- One leg of a spraying drone's landing gear. It leans out 26° from upright.
- Lengths run down the leg's axis (x) from the frame's underside.
- Socket at the top: bore 25.6 mm from 16 to 84 mm, with an M5 cross bolt at 58 mm along y.
- Brace joint: a two-part clamp, bore 25.4 mm, centred at 282.6 mm, with an M4 cross bolt.
- Foot: its seat ends at 427.3 mm, with an M4 cross bolt at 413.3 mm. The ground load acts at 447.3 mm.
- Both M4 bolts are turned 45° from y toward z, because the brace and the foot run fore and aft.
- Worst landing: 505 N straight up at the foot.
- Mud, spray and knocks. It should be easy to replace in the field.
- 6,000 a year.

Every neighbour grips a round outside of 25.4 mm, which is a stock tube size. A sawn tube with three cross holes needs no tool beyond a drill jig, and a bent leg is cheap to replace.

The landing bends the leg most at the socket's mouth. From there to the foot is 363 mm along the leg, or 159 mm sideways, so 505 N gives 80 N m. A wall of 1.5 mm has a section modulus of 636 mm³, hence 126 MPa. 6061-T6 yields at about twice that. The top bolt's hole lies inside the socket, clear of this section.

The tube is 411 mm long, from the socket's floor to the end of the foot's seat, so it bottoms at both ends and the bolts only retain it. Holes are 5.2 and 4.2 mm for M5 and M4. The lower two are drilled 45° round from the first, and this turn makes the leg handed. Anodising protects it.

The model, in FreeCAD:

```python
"""Leg right-hand."""

import math
import FreeCAD as App
import Part
from FreeCAD import Vector

FRAME_Z = 452  # middle of the frame, over the ground; its underside is YOKE_H lower
YOKE_H = 35
LEG_ANGLE = 42
LEG_LEAN = 26
LEG_D = 25.4
LEG_WALL = 1.5
LEG_TOP = 16
LEG_BOLT_L = 58
BRACE_Z = 163
FOOT_R = 15
LEG_IN_FOOT = 20
FOOT_BOLT_L = 34


def sin(degrees):
    return math.sin(math.radians(degrees))


def cos(degrees):
    return math.cos(math.radians(degrees))


def tan(degrees):
    return math.tan(math.radians(degrees))


ACROSS = Vector(0, 1, 0)


def cross_hole(centre, way, across, d):
    """A hole right through something that is `across` wide."""
    return Part.makeCylinder(d / 2, across + 2, centre - way * (across / 2 + 1), way)


LEG_Z = FRAME_Z - YOKE_H
LEG_L, TEE_L = (LEG_Z - FOOT_R) / cos(LEG_LEAN), (LEG_Z - BRACE_Z) / cos(LEG_LEAN)
TEE_TURN = math.degrees(math.atan(tan(LEG_ANGLE) / cos(LEG_LEAN)))  # of the two M4 bolts about the leg, from y toward z


def leg_holes(hand):
    tee = Vector(0, cos(hand * TEE_TURN), sin(hand * TEE_TURN))
    return [
        cross_hole(Vector(LEG_BOLT_L, 0, 0), ACROSS, LEG_D, 5.2),
        *(cross_hole(Vector(x, 0, 0), tee, LEG_D, 4.2) for x in (TEE_L, LEG_L - FOOT_BOLT_L)),
    ]


hand = 1
d = LEG_D
wall = LEG_WALL
start = LEG_TOP
end = LEG_L - LEG_IN_FOOT
holes = leg_holes(hand)

axis = Vector(1, 0, 0)
part = Part.makeCylinder(d / 2, end - start, Vector(start, 0, 0), axis)
part = part.cut(Part.makeCylinder(d / 2 - wall, end - start + 2, Vector(start - 1, 0, 0), axis))
for hole in holes:
    part = part.cut(hole)

result = part
Part.show(result)
```
